- Backs the plastic strip that guides a trolley into a trailer's bay; there is one at each end of the bay.
- Stands on a 40 × 40 mm frame tube, 820 mm long, with 5 mm corner radii. Heights are from the tube's top, lengths from its middle.
- Strip: 820 × 50 × 12 mm, from 38 to 88 mm high. Three M6 screws, at 0 and ±340 mm, 63 mm high, with nuts behind.
- The strip's back must lie 5 mm in from the tube's bay side.
- The tube's ends carry weld beads: keep 40 mm of length and 15 mm of height free there.
- A 500 kg trolley presses on the strip with 300 N when the train brakes, perhaps at one corner.
- 300 pieces a year.

300 N is bearable even at an upper corner of the strip, 88 mm high. If only the last 100 mm of a 4 mm plate takes it, of which the notch leaves 55 mm standing on the tube, the bending stress is 300 × 88 / (55 × 4² / 6) = 180 MPa; S235 yields at 235 MPa. So 4 mm of S235 will do: laser-cut, welded upright on the tube and coated with the frame.

The plate is 820 mm long, like the strip, and 83 mm high. Its top ends 5 mm below the strip's, so a trolley or a hand meets plastic first. Its bay face stands 5 mm in from the tube's side, where the tube's corner radius ends and the top is flat.

Notches 45 mm long and 18 mm high clear the weld beads at both ends. Three 6.6 mm holes take the strip's screws. The upper corners are rounded to 5 mm, and the edges are broken on both faces.

The model, in OpenSCAD:

```openscad
// Guide plate.

$fn = 96;

FRAME_TOP = 310;
BAY_HALF_DEPTH = 410;  // half the length of the tube, the strip and the plate
GUIDE_TOP = 393;
GUIDE_THICK = 4;
GUIDE_NOTCH = [45, 18];
STRIP_HEIGHT = 50;
STRIP_TOP = 398;
STRIP_PITCH = 340;
STRIP_Z = STRIP_TOP - STRIP_HEIGHT / 2;
CLEARANCE_M6 = 6.6;
CORNER_RADIUS = 5;

module rounded_rectangle(size, r) {
    offset(r = r)
        square([size[0] - 2 * r, size[1] - 2 * r], center = true);
}

module outline() {
    height = GUIDE_TOP - FRAME_TOP;

    difference() {
        // the notches remove the lower corners
        translate([0, height / 2])
            rounded_rectangle([2 * BAY_HALF_DEPTH, height], CORNER_RADIUS);

        // clear of the welds at the tube's ends
        for (side = [-1, 1])
            translate([side * BAY_HALF_DEPTH, 0])
                rounded_rectangle(2 * GUIDE_NOTCH, CORNER_RADIUS);

        for (k = [-1, 0, 1])
            translate([k * STRIP_PITCH, STRIP_Z - FRAME_TOP])
                circle(d = CLEARANCE_M6);
    }
}

rotate([90, 0, 0])
    linear_extrude(height = GUIDE_THICK, center = true)
        outline();
```
